An industrial bag sewing machine needs a fence that the operator slides the bag's edge along, so that the seam keeps its distance from the edge.

- Datum: the right needle, seen from the operator's side.
- The fence face stands 10 mm to the right of the needle and parallel to the feed. It must adjust from 8 to 14 mm.
- It is held on a flat steel work surface, 6 mm thick, by two M4 pan-head screws with 8 mm heads. Their tapped holes lie 60 mm in front of the needle, 47.5 and 59.5 mm to its right.
- The presser foot's toe reaches 9.5 mm to the right of the needle and 58 mm in front of it. It slopes up toward the operator at 30°, and the foot lifts 19 mm.
- Bags are jute or woven polypropylene, with seams up to 8 mm thick; nothing may snag them.
- Load: a 50 N push on the face, 8 mm above the surface.
- Fibre dust and some oil.
- 300 a year.

The job is a flat foot and an upright face, so one bent piece of 2 mm DC01 sheet does it: cut, folded once at a 2 mm inside radius and blackened.

A single slot, 4.5 mm wide with end centres 22 mm apart, takes both screws. They are 12 mm apart, which leaves 10 mm of travel: the slot lets the face stand 6.5 to 16.5 mm from the needle. Two screws in one slot also keep the face parallel to the feed.

An upright as long as the foot's rear edge allows would start 48 mm in front of the needle, beside the presser foot's toe. It would strike the toe when the face is set closer than 9.5 mm, and so miss the 8 mm setting by 1.5 mm. The blank is therefore cut back by 12 mm at that end, from 2 mm behind the bend to the top: the upright starts 60 mm in front of the needle, 2 mm clear of the toe, and is 23 mm long.

The foot is 24 mm wide. Across the slot its section modulus is (24 - 4.5) x 2² / 6 = 13 mm³. The push bends it with 50 x 7 = 350 Nmm, or 27 MPa. Near the bend, between the cut-back and the step in the foot's front edge, the sheet is about 14 mm across, which makes 350 / (14 x 2² / 6) = 38 MPa. Both are low for this steel.

The upright face is 23 mm long at the bend and about 47 mm high. Its free corners are rounded by 8 and 12 mm so that loose weave slides past.

The part in CadQuery (millimetres):

```python
"""Edge guide.

The origin lies on the work surface where the bend starts: 14 mm to the right of the needle
and 60 mm in front of it, when the face stands 10 mm from the needle.
X points to the operator's left, Y toward the operator and Z up.
"""

import cadquery as cq
from math import radians, cos, sin

t, angle, radius = 2, 90, 2
outer = t + radius
middle = radians(angle / 2)

# The foot, with its slot; it is cut back behind the bend where the upright would meet the presser foot's toe
foot = (
    cq.Workplane("XY")
    .polyline([(-56, -12), (-2, -12), (-2, 0), (0, 0), (0, 23), (-8, 23), (-8, 12), (-56, 12)])
    .close()
    .extrude(t)
)
foot = foot.edges("|Z").filter(lambda e: abs(e.Center().x + 8) < 0.1).fillet(2)
foot = foot.edges("|Z").filter(lambda e: abs(e.Center().x + 2) < 0.1).fillet(1)
foot = foot.edges("|Z and <X").fillet(3)
foot = foot.cut(cq.Workplane("XY").center(-38, 0).slot2D(22 + 4.5, 4.5).extrude(t))

# The bend, which folds up from X = 0
bend = (
    cq.Workplane("XZ", origin=(0, 23, 0))
    .moveTo(0, 0)
    .threePointArc((outer * sin(middle), outer - outer * cos(middle)), (outer, outer))
    .lineTo(radius, outer)
    .threePointArc((radius * sin(middle), outer - radius * cos(middle)), (0, t))
    .close()
    .extrude(23)
)

# The upright flange: corners (y, z, radius)
corners = [(0, outer + 45.5, 8), (23, outer + 40, 12)]
flange = (
    cq.Workplane("YZ", origin=(radius, 0, 0))
    .polyline([(0, outer)] + [(y, z) for y, z, _ in corners] + [(23, outer)])
    .close()
    .extrude(t)
)
for y, z, r in corners:
    corner = cq.selectors.NearestToPointSelector((radius + t / 2, y, z))
    flange = flange.edges(corner).fillet(r)

result = foot.union(bend).union(flange)
```
